Splash water reaches the battery connector of a small boat, so the two-pin plug needs a cuff at its mouth that closes round the pack's plug when the two are joined. The plug's body is 6.6 x 4.1 mm with edges rounded to 0.25 mm; the mouth in its end face is 5.4 x 2.9 mm, and latch windows that must stay free begin 7.2 mm behind that face. The cuff is put on by hand, has to stay on each time the pack is pulled out, and is needed 30,000 times a year.

Grip and seal both come from stretch, so the material is a soft thermoplastic elastomer. It moulds like any plastic. The inside only narrows towards the lip, so a one-piece core with a step draws straight out of the open end, and the soft material can be stripped off it although the bore has no draft.

The seat is 6.3 x 3.8 mm, 0.3 mm under the plug's body each way. That is a stretch of 5 to 8%, enough to hold without glue. The cuff reaches 4.7 mm back along the plug and so stays 2.5 mm clear of the latch windows. A 0.3 mm chamfer at the open end starts it over the body.

In front of the mouth stands a lip 0.8 mm thick. Its opening is 5.0 x 2.5 mm, 0.2 mm inside the mouth on every side, so it wipes the pack's plug as that goes in. Walls of about 1.1 mm, within 8.6 x 5.9 mm outside, give the fingers something to hold.

The model, in CadQuery:

```python
"""Plug sleeve. Stands on its lip, open end up."""

import cadquery as cq

DRAFT = 0.6  # degrees
GAP = 0.1  # radius of the outside corners
PLUG_W = 6.6
PLUG_T = 4.1
MOUTH_W = 5.4
MOUTH_T = 2.9
SLEEVE_L, SLEEVE_W, SLEEVE_T = 5.5, 8.6, 5.9
SLEEVE_LIP, SLEEVE_WIPE, SLEEVE_GRIP = 0.8, 0.4, 0.3  # the lip wipes the battery's plug, and the bore is stretched

outline = cq.Sketch().rect(SLEEVE_W, SLEEVE_T).vertices().fillet(GAP)
bore = (
    cq.Workplane("XY")
    .workplane(offset=SLEEVE_LIP)
    .rect(PLUG_W - SLEEVE_GRIP, PLUG_T - SLEEVE_GRIP)
    .extrude(SLEEVE_L)
)
mouth = cq.Workplane("XY").rect(MOUTH_W - SLEEVE_WIPE, MOUTH_T - SLEEVE_WIPE).extrude(SLEEVE_L)

sleeve = (
    cq.Workplane("XY")
    .placeSketch(outline)
    .extrude(SLEEVE_L, taper=DRAFT)
    .cut(bore)
    .faces(">Z")
    .edges(cq.selectors.BoxSelector((-PLUG_W / 2, -PLUG_T / 2, 0), (PLUG_W / 2, PLUG_T / 2, SLEEVE_L + 1)))
    .chamfer(SLEEVE_GRIP)
    .cut(mouth)
)

result = sleeve
```
